- Closes the inner end of a drum that keeps stone off a turning weight in a vibrating screen. We need 80 a year.
- Datum: the shaft's axis; angles from straight down.
- Drum shell: 551 mm inside, 563.7 mm outside.
- Tube around the shaft: its 300 mm flange lies on the outer face, with six M12 screws on a 262 mm circle, the first pair at 30 degrees either side. Half the tube hangs here: 28 kg at 5.2 g, or 28 x 51 = 1.4 kN.
- The drum comes off over a 156 mm shaft hub.
- Fitters change the weight's trim plates through this part. The plates span radii of 160 to 239.5 mm and 110 degrees, and hang straight down at rest with the machine level. At work it tilts 20 degrees.
- A removable cover, radii 152 to 274 mm over 130 degrees, shuts that way in. Its four M10 screws sit on a 518 mm circle, 40 degrees apart.
- Nuts inside can't be reached.

The end has to carry the tube, let the hub through and give access to the trim plates, all without nuts behind it. So it is one flat disc of S235, laser-cut to the drum's 563.7 mm and welded on.

I chose 12.7 mm plate for its threads. It gives the M12 tube screws just over one diameter of engagement, and the M10 cover screws more.

The eye is 170 mm, which passes the 156 mm hub with 7 mm all round. The hatch opening spans radii of 157 to 243 mm and 116 degrees, centred at the bottom, where the weight rests with the machine level. That leaves at least 3 mm round a trim plate. At the 20 degree working slope the weight rests to one side, so fitters must turn it back and block it first. Its corners have 10 mm radii.

The opening stays 7 mm outside the tube's flange, so the hatch can be opened with the tube bolted up. The four M10 threads lie beyond its outer edge, with 11 mm of plate between.

CAD program (OpenSCAD, mm):

```openscad
// Inner drum end.

$fn = 360;

DOUBLER_D = 550;
GUARD_PLAY = 1;
DRUM_T = 6.35;
DRUM_END_T = 12.7;
DRUM_EYE = 170;
DRUM_D = DOUBLER_D + GUARD_PLAY + 2 * DRUM_T;
HATCH = [[157, 243], 116];
HATCH_PCD = 518;
HATCH_SCREWS = 4;
HATCH_PITCH = 40;
TUBE_PCD = 262;
TUBE_SCREWS = 6;
PLATE_R = 10;

module circle_of(pcd, count, start = 0, pitch = 0) {
    step = pitch == 0 ? 360 / count : pitch;
    for (n = [0 : count - 1])
        rotate(start + n * step) translate([pcd / 2, 0]) children();
}

module arc_of(pcd, count, middle, pitch) {
    circle_of(pcd, count, middle - pitch * (count - 1) / 2, pitch) children();
}

module hatch_screws() {
    arc_of(HATCH_PCD, HATCH_SCREWS, -90, HATCH_PITCH) children();
}

// A sector that hangs toward -y.
module sector(radius, arc) {
    steps = ceil(arc);
    polygon(concat(
        [[0, 0]],
        [for (i = [0 : steps])
            let (a = -90 - arc / 2 + arc * i / steps)
            radius * [cos(a), sin(a)]]
    ));
}

module ring_sector(radii, arc) {
    offset(r = PLATE_R) offset(delta = -PLATE_R)
        difference() {
            sector(radii[1], arc);
            circle(r = radii[0]);
        }
}

linear_extrude(height = DRUM_END_T)
    difference() {
        circle(d = DRUM_D);
        circle(d = DRUM_EYE);
        circle_of(TUBE_PCD, TUBE_SCREWS) circle(d = 12);  // tapped M12
        ring_sector(HATCH[0], HATCH[1]);
        hatch_screws() circle(d = 10);  // tapped M10
    }
```
